- Two per unit, 2,000 a year: one at each end of a shaft. Each clamps a brake plate and is the pivot for a plastic spring collar.
- Heights from the plate's outer face.
- The collar has a Ø10 bore and is 5 high. It starts between 0.4 and 0.8, turns without end and pulls sideways with about 8 N.
- A fixed wall follows at 5.8; nothing may touch it.
- The plate has a hexagon hole, 6.3 across flats. The shaft's end lies 0.2 below the plate's outer face.
- Screw: countersunk M4 × 16, head Ø9, tightened to 3.2 N·m. The shaft's thread starts 7 mm inside its end, and at least 4 mm of thread should engage.
- At assembly the bush enters the collar blind.

With 8 N on a slow plastic bearing, wear is no issue, so free-cutting stainless 303 serves, turned from bar and tumbled smooth.

The journal is Ø9.9, for 0.1 of play in the collar. Height 4.4 suits three needs: the bush reaches at least 3.6 into the collar, stays 1.4 short of the wall, and leaves the screw 16 − 4.4 − 0.2 − 7 = 4.4 mm of thread.

A Ø9 countersink buries the screw's head, so nothing stands above the bush. The bore is Ø4.5. Below, a flat ring Ø9.3 across spans the 6.3 hexagon hole and presses on the plate around it.

The outer end has a slim lead-in, 0.5 long, to find the collar's bore. It can't be wider, because the countersink leaves only a narrow rim there.

CAD program (CadQuery, mm):

```python
"""Collar bush."""

import cadquery as cq

PLAY = 0.1
EDGE, SEAM, LEAD_IN = 0.3, 0.2, 0.5  # chamfers
CLEARANCE = {2: 2.4, 3: 3.4, 4: 4.5}
BUSH_D, BUSH_H, BUSH_CSK = 10, 4.4, 9
BUSH_R = (BUSH_D - PLAY) / 2
BUSH_OUTSIDE = [(BUSH_R - EDGE, 0), (BUSH_R, EDGE), (BUSH_R, BUSH_H - LEAD_IN), (BUSH_R - SEAM, BUSH_H)]
BUSH_BORE = [(CLEARANCE[4] / 2, 0), (CLEARANCE[4] / 2, BUSH_H - (BUSH_CSK - CLEARANCE[4]) / 2), (BUSH_CSK / 2, BUSH_H)]


def half_section(outside, bore):
    """The sketch of a turned piece, right of its axis."""
    return cq.Workplane("XZ").polyline([*outside, *reversed(bore)]).close()


bush = half_section(BUSH_OUTSIDE, BUSH_BORE).revolve(360, (0, 0), (0, 1))

result = bush
```
